This is the pressure body of a solenoid valve for 100 L/min of mineral oil at 315 bar, with up to 210 bar in the tank line; 20,000 are needed a year. From the pad's centre, with x along the spool and z up, M6 bolts stand at (±27, ±23) and O-ringed 11 mm ports at P (0, 16.7), A and B (±10.3, 1.6) and T (±23.8, -9.5); an 18 mm spool runs at z 35, its 10.4 mm lands at x ±12 must overlap A and B by 1.2 mm per edge, and its stop washers seat at x ±32. At x ±48.5 an M27 x 1.5 tube screws in, a coil seals round it on a ring of 59 to 63.2 mm, and the coil's 10.8 mm plug enters at z 58 to meet a socket dropped in from above, before M4 screws fix the terminal box at (±9, ±16.5), z 67.

Five oil passages have to ring one bore and come down to one pad. In ductile iron GJS-600, sand-cast round a single core, the rings and the bridge between the two tank galleries come with the casting. A solid block would need grooves deep in the bore and plugged cross drillings.

Galleries A and B are 8 mm wide, so a 10.4 mm land overlaps 1.2 mm at each edge; these edges are machined, as sand cannot hold that size. P and T are 7 mm wide, which leaves webs of 4.5 mm. I estimate 160 MPa in them at 315 bar, to be confirmed by a pressure test.

The washers' shoulders are machined 64 mm apart and set the spool's centre. Open bays in the flanks save iron, and the bolt heads seat at z 30. The end faces stay whole for the coils' seals. Their edges are broken by only 0.3 mm: the top edge is 32 mm from the bore's axis, so the flat reaches 31.7 and the seal needs 31.6.

The model, in build123d:

```python
"""Body."""

from math import radians, tan
from build123d import *

BODY_L, BODY_W, BODY_H = 97, 70, 67
END_X, AXIS_H = BODY_L / 2, 35
BOLT_X, BOLT_Y, BOLT_D = 27, 23, 6.8  # ISO 4401-05, for M6
PORT_P, PORT_AB, PORT_T = (0, 16.7), (10.3, 1.6), (23.8, -9.5)  # ISO 4401-05, from the middle of the bolts
PORT_D, PORT_DEPTH, P_DEPTH = 11, 12, 18
RECESS_D, RECESS_DEPTH = 15.7, 1.4  # grips an O-ring 12.42 x 1.78
LEDGE_H, LEDGE_DRAFT, BAY_R, CAST_R = 31, 1.5, 3, 2
BAY = [(11.5, 29.5), (20.5, 24), (23, 17), (31, 17), (33.5, 24.5), (40.5, BODY_W / 2)]  # from the rib round a bolt to the end wall
EDGE_BREAK, PORT_BREAK = 0.3, 0.2  # chamfers on the cut edges, clear of the coils' seal grooves
SEAT_D, SEAT_H = 11, 30  # spot faces for the bolt heads
BORE_D, BORE_MOUTH_D, SHOULDER_X = 18, 18.6, 32
GALLERY_D, GALLERY_W, GALLERY_PITCH = 26, 7, 12
METER_W = 8  # galleries A and B, between their machined metering edges
LEG_W, LEG_H, P_LEG_H = 13, 14, 18  # cored legs from the galleries to the ports
BRIDGE_W, BRIDGE_H = 16, 60  # joins the two tank galleries
TUBE_THREAD, PITCH, TUBE_TAP_DEPTH = 27, 1.5, 13.5  # M27 x 1.5
TUBE_SEAT_D, TUBE_SEAT_DEPTH, SEAT_MOUTH_D = 27.6, 3.5, 28.4  # seat of the tube's seal and its lead-in
LEAD_R, LEAD_D, LEAD_MOUTH_D = 23, 11, 12.2  # hole for the coil's plug
WELL_X, WELL_L, WELL_W, WELL_R = 37.5, 11, 13, 3  # well of the coil's socket, open to the box
WELL_DEPTH = BODY_H - AXIS_H - LEAD_R + LEAD_D / 2
BOX_SCREW_X, BOX_SCREW_Y, BOX_TAP_DEPTH, BOX_DRILL_DEPTH = 9, 16.5, 8, 10.5  # M4
COIL_PIN_X = 1.8
RISER_X = 34.5
BASE = (Align.CENTER, Align.CENTER, Align.MIN)


def slope(degrees):
    return tan(radians(degrees))


def four(x, y):
    return [(x, y), (-x, y), (-x, -y), (x, -y)]


BOLTS = four(BOLT_X, BOLT_Y)
BOX_SCREWS = four(BOX_SCREW_X, BOX_SCREW_Y)
PORT_A, PORT_B, PORT_TA, PORT_TB = WORK_PORTS = [(side * x, y) for x, y in (PORT_AB, PORT_T) for side in (-1, 1)]
WELLS, RISERS, POLES = [[(-x, 0), (x, 0)] for x in (WELL_X, RISER_X, COIL_PIN_X)]
END_FACES = [Plane((side * END_X, 0, AXIS_H), x_dir=(0, side, 0), z_dir=(side, 0, 0)) for side in (-1, 1)]


def turned(*steps):
    """A round solid about z, through its (diameter, z) corners."""
    with BuildPart() as solid:
        with BuildSketch(Plane.XZ):
            Polygon(*[(d / 2, z) for d, z in steps], align=None)
        revolve(axis=Axis.Z)
    return solid.part


def bolt_bays():
    """What the sand keeps free on both flanks, above the bolting ledge."""
    wall_x, edge = BAY[-1]
    side = BAY + [(wall_x + 4, edge + 6)]
    with BuildPart() as bays:
        with BuildSketch() as plan:
            Polygon(*side, *[(-x, y) for x, y in side[::-1]], align=None)
            fillet(plan.vertices().filter_by_position(Axis.Y, 0, edge - 1), BAY_R)
        extrude(amount=BODY_H + 10)
        split(bisect_by=Plane((0, edge, LEDGE_H), z_dir=(0, slope(LEDGE_DRAFT), 1)))
        ledge = bays.faces().sort_by(Axis.Z)[0]
        fillet(ledge.edges().sort_by(Axis.Y)[:-1], CAST_R)
        mirror(about=Plane.XZ)
    return bays.part


def gallery(x, width, port_y, leg_h):
    """A cored ring round the bore, with its leg toward the port."""
    with BuildPart() as core:
        with BuildSketch(Plane.YZ.offset(x)):
            with Locations((0, AXIS_H)):
                Circle(GALLERY_D / 2)
            SlotArc(Edge.make_line((0, AXIS_H), (port_y, leg_h)), LEG_W)
        extrude(amount=width / 2, both=True)
        fillet(core.faces().filter_by(Axis.X).edges(), CAST_R)
    return core.part


def galleries():
    """T, A, P, B and T, and the bridge over them from T to T."""
    span = 4 * GALLERY_PITCH
    with BuildPart() as bridge:
        with BuildSketch(Plane.XZ):
            with Locations((0, AXIS_H)):
                RectangleRounded(span + GALLERY_W, 2 * (BRIDGE_H - AXIS_H), GALLERY_W + BAY_R)
                RectangleRounded(span - GALLERY_W, 2 * (BRIDGE_H - AXIS_H - GALLERY_W), BAY_R, mode=Mode.SUBTRACT)
        extrude(amount=BRIDGE_W / 2, both=True)
        fillet(bridge.faces().filter_by(Axis.Y).edges(), CAST_R)
        split(bisect_by=Plane.XY.offset(AXIS_H))
    with BuildPart() as core:
        add(bridge.part)
        add(gallery(0, GALLERY_W, PORT_P[1], P_LEG_H))
        for side in (-1, 1):
            add(gallery(side * GALLERY_PITCH, METER_W, PORT_AB[1], LEG_H))
            add(gallery(side * 2 * GALLERY_PITCH, GALLERY_W, PORT_T[1], LEG_H))
    return core.part


def tapped(size, pitch, tap_depth, drill_depth):
    """A blind tapped hole, from z = 0 downward."""
    return turned((0, 0), (0, -drill_depth), (size - pitch, -drill_depth), (size - pitch, -tap_depth), (size, -tap_depth), (size, 0))


with BuildPart() as body:
    Box(BODY_L, BODY_W, BODY_H, align=BASE)
    add(bolt_bays(), mode=Mode.SUBTRACT)
    ends, levels = body.faces().sort_by(Axis.X), body.faces().sort_by(Axis.Z)
    chamfer([edge for face in (ends[0], ends[-1], levels[0], levels[-1]) for edge in face.edges()], EDGE_BREAK)
    add(galleries(), mode=Mode.SUBTRACT)
    with Locations(Plane.YZ.shift_origin((0, 0, AXIS_H))):  # spool bore
        Cylinder(BORE_D / 2, BODY_L, mode=Mode.SUBTRACT)
    chamber = tapped(TUBE_THREAD, PITCH, TUBE_TAP_DEPTH, END_X - SHOULDER_X)
    with Locations(*END_FACES):  # tube ports and plug holes
        add(chamber, mode=Mode.SUBTRACT)
        CounterSinkHole(TUBE_SEAT_D / 2, SEAT_MOUTH_D / 2, TUBE_SEAT_DEPTH, 60)
        with Locations((0, 0, SHOULDER_X - END_X)):  # lead-in for the spool
            CounterSinkHole(BORE_D / 2, BORE_MOUTH_D / 2, 1, 60)
        with Locations((0, LEAD_R)):
            CounterSinkHole(LEAD_D / 2, LEAD_MOUTH_D / 2, END_X - WELL_X, 90)
    with Locations(PORT_P, *WORK_PORTS):  # mounting face
        Cylinder(RECESS_D / 2, RECESS_DEPTH, align=BASE, mode=Mode.SUBTRACT)
        Cylinder(PORT_D / 2, PORT_DEPTH, align=BASE, mode=Mode.SUBTRACT)
    with Locations(PORT_P):
        Cylinder(PORT_D / 2, P_DEPTH, align=BASE, mode=Mode.SUBTRACT)
    screw_hole = tapped(4, 0.7, BOX_TAP_DEPTH, BOX_DRILL_DEPTH)
    with Locations((0, 0, BODY_H)):  # top
        with Locations(*BOLTS):
            CounterBoreHole(BOLT_D / 2, SEAT_D / 2, BODY_H - SEAT_H)
        with Locations(*BOX_SCREWS):
            add(screw_hole, mode=Mode.SUBTRACT)
    with BuildSketch(Plane.XY.offset(BODY_H)):  # wells of the coil sockets
        with Locations(*WELLS):
            RectangleRounded(WELL_L, WELL_W, WELL_R)
    extrude(amount=-WELL_DEPTH, mode=Mode.SUBTRACT)
    rims = body.edges().filter_by(GeomType.CIRCLE).filter_by_position(Axis.Z, -1, RECESS_DEPTH + 1)
    bolt_rims, port_rims, recess_rims = rims.group_by(SortBy.RADIUS)
    chamfer(bolt_rims, EDGE_BREAK)
    chamfer(port_rims + recess_rims.group_by(Axis.Z)[0], PORT_BREAK)

result = body.part
```
